A quadcopter's hub needs a removable lid that shelters its electronics from showers at -10 to 45 °C; we build a hundred a year. Measured from the centre of the plate it stands on, an octagon 196 mm across the long sides and 212 mm across the short ones, with +y to the rear, it is held by M3 screws that rise 7 mm through the plate at (±91, ±38) and (±38, ±91), and it covers a flight controller 58 x 44 mm and 28 mm high at the centre and a radio 62 x 34 mm and 21 mm high at y 76, whose fan blows rearward. Each side wall carries a 6.35 mm threaded antenna socket at y -26, 12 mm up, and a satellite receiver 31 mm square sits on top at y -48 with its plug, just under 12 mm across, passing down beneath it; the lid may be 50 mm high.

At a hundred a year a mould isn't worth making, so the lid is sintered from PA12 and painted. The wall is 1.8 mm at the sides and the top.

It follows the plate's octagon and stands nearly upright for 24 mm, which clears the radio close to the rear wall. Then it slopes in to a flat top at 40 mm, about 10 mm clear of the flight controller. The flat reaches 64 mm forward, just enough for the receiver's front edge at 63.5 mm. A 12 mm hole under the receiver passes its plug.

Eight 9 mm bosses, tied to the walls, take melted-in M3 inserts, since threads cut in nylon would wear with repeated opening. Three slots of 52 x 2.4 mm in the rear wall let the fan's air out. They slope down outward by 30 degrees, so rain runs off. The antenna holes are 6.5 mm. A ribbed dip breaks the shoulder on two sides.

CAD program (CadQuery, mm):

```python
"""Canopy."""

from math import atan2, cos, degrees, radians, sin, sqrt, tan
import cadquery as cq

SIDES = (0, 90, 180, 270)
PACK_SIDES = (0, 180)
HUB_FLAT = 98
POST_AT = (91, 38)
CANOPY_RINGS = ((0, 100, 108), (24, 100, 107), (36, 80, 86), (40, 64, 69))
CANOPY_H = CANOPY_RINGS[-1][0]
CANOPY_WALL = 1.8
SCOOP, SCOOP_SIDE = ((101, 19), (68, 42)), 25  # dip in the shoulder on the +x and -x sides: x and z of its floor's ends, slope of its sides
SCOOP_W = 34
SCOOP_RIBS, SCOOP_RIB = (81, 87, 93), (2, 30, 1.2)
AIR_SLOTS, AIR_SLOT, AIR_SLOT_DIP = (9, 14, 19), (52, 2.4), 30  # in the rear wall, behind the radio; they slope out against rain
BOSS_D, BOSS_H = 9, 11
INSERT_D = 4
ANTENNA_Y, ANTENNA_Z = -26, 12
SMA_HOLE = 6.5
GNSS_Y = -48
GNSS_HOLE = 12  # passes the receiver's plug


def polar(radius, angle):
    return radius * cos(radians(angle)), radius * sin(radians(angle))


def turned(point, angle):
    x, y = point
    return x * cos(radians(angle)) - y * sin(radians(angle)), x * sin(radians(angle)) + y * cos(radians(angle))


def octagon(flat, diagonal):
    half = diagonal * sqrt(2) - flat
    return [turned((flat, y), side) for side in SIDES for y in (-half, half)]


POST_HOLES = [turned((POST_AT[0], y), a) for a in SIDES for y in (-POST_AT[1], POST_AT[1])]


def canopy_body(inset):
    rings = []
    for height, flat, diagonal in CANOPY_RINGS:
        drop = inset if height == CANOPY_H else 0.7 * inset * bool(height)
        points = [(x, y, height - drop) for x, y in octagon(flat - inset, diagonal - inset)]
        rings.append(cq.Wire.makePolygon(points, close=True))
    body = cq.Workplane(obj=cq.Solid.makeLoft(rings, True))
    run, rise = polar(SCOOP_W, SCOOP_SIDE)
    profile = [(-SCOOP_W / 2, 0), (SCOOP_W / 2, 0), (SCOOP_W / 2 + run, rise), (-SCOOP_W / 2 - run, rise)]
    for side in (1, -1):
        ends = [
            cq.Wire.makePolygon([(side * x, y, z - 1.2 * inset + h) for y, h in profile], close=True)
            for x, z in SCOOP
        ]
        body = body.cut(cq.Workplane(obj=cq.Solid.makeLoft(ends, True)))
    return body


canopy = canopy_body(0)

(x0, z0), (x1, z1) = SCOOP
slope = atan2(z1 - z0, x0 - x1)
for a in PACK_SIDES:
    for x in SCOOP_RIBS:
        rib = (
            cq.Workplane()
            .box(*SCOOP_RIB[:2], 2 * SCOOP_RIB[2])
            .rotate((0, 0, 0), (0, 1, 0), degrees(slope))
            .translate((x, 0, z0 + (x0 - x) * tan(slope)))
            .rotate((0, 0, 0), (0, 0, 1), a)
        )
        canopy = canopy.union(rib)

canopy = canopy.cut(canopy_body(CANOPY_WALL))

air_slot = (
    cq.Workplane()
    .box(AIR_SLOT[0], 4 * CANOPY_WALL, AIR_SLOT[1])
    .rotate((0, 0, 0), (1, 0, 0), -AIR_SLOT_DIP)
)
for z in AIR_SLOTS:
    canopy = canopy.cut(air_slot.translate((0, CANOPY_RINGS[0][1], z)))

bosses = (
    cq.Workplane()
    .pushPoints(POST_HOLES[:2])
    .circle(BOSS_D / 2)
    .extrude(BOSS_H)
    .pushPoints(POST_HOLES[:2])
    .box(HUB_FLAT + 1 - POST_AT[0], BOSS_D - 2, BOSS_H, centered=(False, True, False))
)
for side in SIDES:
    canopy = canopy.union(bosses.rotate((0, 0, 0), (0, 0, 1), side))

canopy = canopy.cut(cq.Workplane().pushPoints(POST_HOLES).circle(INSERT_D / 2).extrude(BOSS_H - 2))
canopy = canopy.cut(
    cq.Workplane("YZ")
    .center(ANTENNA_Y, ANTENNA_Z)
    .circle(SMA_HOLE / 2)
    .extrude(2 * HUB_FLAT, both=True)
)
canopy = canopy.cut(
    cq.Workplane("XY", origin=(0, GNSS_Y, CANOPY_H))
    .circle(GNSS_HOLE / 2)
    .extrude(-2 * CANOPY_WALL)
)

result = canopy
```
